The head of a serving robot stands on two posts at its front edge and reaches back over the trays. This bracket is its skeleton.

- Datum: the posts' top, midway between them; x counts rearward.
- Four M6 threads in the posts at x 0, y ±36 and ±64. The posts are 16 mm deep in x. Cables rise between them, over y ±22.
- The head's shell hangs below by 3.9 mm tapping screws: at x 23.5, y ±61, height 0, and at x 217.5, y ±160, height 88.
- The lid's two M4 screws come down at x 12.5, y ±48.
- A computer board, 72 x 110 mm with holes at 36 x 100, lies flat at x 197.5, at least 90 mm up.
- The lid's front slopes at 39 degrees through x 175, height 163, and so passes only 21 mm above the datum. From x 25 rearward a touch screen sits in it: keep 20 mm below it there. Over the posts, plate and screw heads must clear it.
- Load: the head's 3 kg, and a hand pressing down with 100 N at x 317.
- 2,000 needed each year.

All the load hangs on one side of the posts, so bending at the foot decides. I take 6 mm aluminium plate, 5052, which takes bends of 39 degrees without cracking at a radius of its own thickness. It is laser cut, bent twice, then drilled and tapped.

From the foot it climbs at 39 degrees, parallel to the lid, and levels out into a shelf whose underside is 88 mm up. It is 146 mm wide. Two arms, 24 mm wide, reach out from the shelf to the shell's side seats. From x 25 rearward the plate stays at least 27 mm below the lid. Over the posts it is close: 5 mm at the foot's front edge, 4 mm at the heads of the M6 screws.

At the posts' edge the cable notch, 48 mm wide, leaves 98 mm of plate. The moment there is 100 x 0.31 plus about 5 N m of own weight, 36 N m in all. With a modulus of 588 mm³ that is about 60 MPa, a third of yield. An arm's end takes about 76 N from the hand and up to 12 N of the head's weight, at 87 mm: 53 MPa.

The plate is thick enough to tap M4 for the lid. The computer's pressed-in standoffs get four 4.2 mm holes in the shelf.

The part in OpenSCAD (millimetres):

```openscad
// Head bracket. z = 0 lies on the posts' top; the posts stand at x = -221.5, not at 0. It rises under the lid's front, and its arms reach the shell's side seats.

$fn = 96;
eps = 0.01;

WALL = 3;
CLEAR_6 = 6.6;  // ISO 273 clearance hole
INNER_X = 210.5;  // the tray side of a cover on the posts, which is WALL thick
POST_X = INNER_X + WALL;
BROW_SLOPE = 39;
// the head bracket: undersides of its foot and its shelf, thickness
SPINE_POST_TOP = 1218;
SHELF_Z = 1306;
HEAD_T = 6;
// the shell hangs on these, by 3.9 tapping screws
THROAT_BOSS = [-198, 61];
ARM_BOSS = [-4, 160];
LID_FRONT = [[-209, -48], [-209, 48]];
POST_T = 16;
POST_Y = 50;
POST_PORT = 14;
STANDOFF_HOLE_3 = 4.2;  // self-clinching standoffs
INTERFACE_HOLES = [36, 100];
INTERFACE_X = -24;
HEAD_W = 146;
HEAD_BEND_X = -176;
ARM_W = 24;
ARM_FILLET = 10;
SIDES = [-1, 1];

POST_MID = POST_X + POST_T / 2;
HEAD_RISE = SHELF_Z - SPINE_POST_TOP;
HEAD_SCREWS = [for (b = SIDES, e = SIDES) [-POST_MID, b * POST_Y + e * POST_PORT]];
foot = -POST_MID - 10;

// The four corners of a hole pattern.
function grid(size, x = 0, y = 0) =
    [for (a = SIDES, b = SIDES) [x + a * size[0] / 2, y + b * size[1] / 2]];

// Both sides of the pattern about y = 0.
function pair(p) = [for (s = SIDES) [p[0], s * p[1]]];

function arc(c, r, from, to, steps = 12) =
    [for (i = [0 : steps]) let (a = from + (to - from) * i / steps) c + r * [cos(a), sin(a)]];

// A rounded rectangle drawn out along z.
module pad(w, h, r, length) {
    linear_extrude(length)
        offset(r = r)
            square([w - 2 * r, h - 2 * r], center = true);
}

module upright_holes(spots, d, z0, z1) {
    for (p = spots)
        translate([p[0], p[1], z0 - 1])
            cylinder(d = d, h = z1 - z0 + 2);
}

// Sheet bent along a middle line, at an inside radius of one thickness.
module folded() {
    r_in = HEAD_T;
    r_out = 2 * HEAD_T;
    setback = 1.5 * HEAD_T * tan(BROW_SLOPE / 2);
    low = [HEAD_BEND_X - setback, r_out];
    high = [HEAD_BEND_X + HEAD_RISE / tan(BROW_SLOPE) + setback, HEAD_RISE + HEAD_T - r_out];

    rotate([90, 0, 0])
        linear_extrude(HEAD_W, center = true)
            polygon(concat(
                [[foot, 0], [foot, HEAD_T]],
                arc(low, r_in, -90, BROW_SLOPE - 90),
                arc(high, r_out, 90 + BROW_SLOPE, 90),
                [[ARM_BOSS[0], HEAD_RISE + HEAD_T], [ARM_BOSS[0], HEAD_RISE]],
                arc(high, r_in, 90, 90 + BROW_SLOPE),
                arc(low, r_out, BROW_SLOPE - 90, -90)
            ));
}

// The inner corner between the sheet's side and an arm.
module arm_fillet() {
    translate([ARM_BOSS[0] - ARM_W / 2, HEAD_W / 2, HEAD_RISE])
        linear_extrude(HEAD_T)
            difference() {
                translate([-ARM_FILLET, -eps])
                    square(ARM_FILLET + eps);
                translate([-ARM_FILLET, ARM_FILLET])
                    circle(r = ARM_FILLET);
            }
}

difference() {
    union() {
        folded();
        translate([ARM_BOSS[0], 0, HEAD_RISE])
            pad(ARM_W, 2 * ARM_BOSS[1] + 18, 8, HEAD_T);
        arm_fillet();
        mirror([0, 1, 0]) arm_fillet();
    }
    upright_holes(HEAD_SCREWS, CLEAR_6, 0, HEAD_T);
    upright_holes(LID_FRONT, 4, 0, HEAD_T);
    translate([foot, 0, -1])
        pad(40, 48, 5, HEAD_T + 2);  // the cables come up here
    upright_holes(pair(THROAT_BOSS), 5.2, 0, HEAD_T);
    upright_holes(pair(ARM_BOSS), 5.2, HEAD_RISE, HEAD_RISE + HEAD_T);
    upright_holes(grid(INTERFACE_HOLES, INTERFACE_X), STANDOFF_HOLE_3, HEAD_RISE, HEAD_RISE + HEAD_T);
}
```
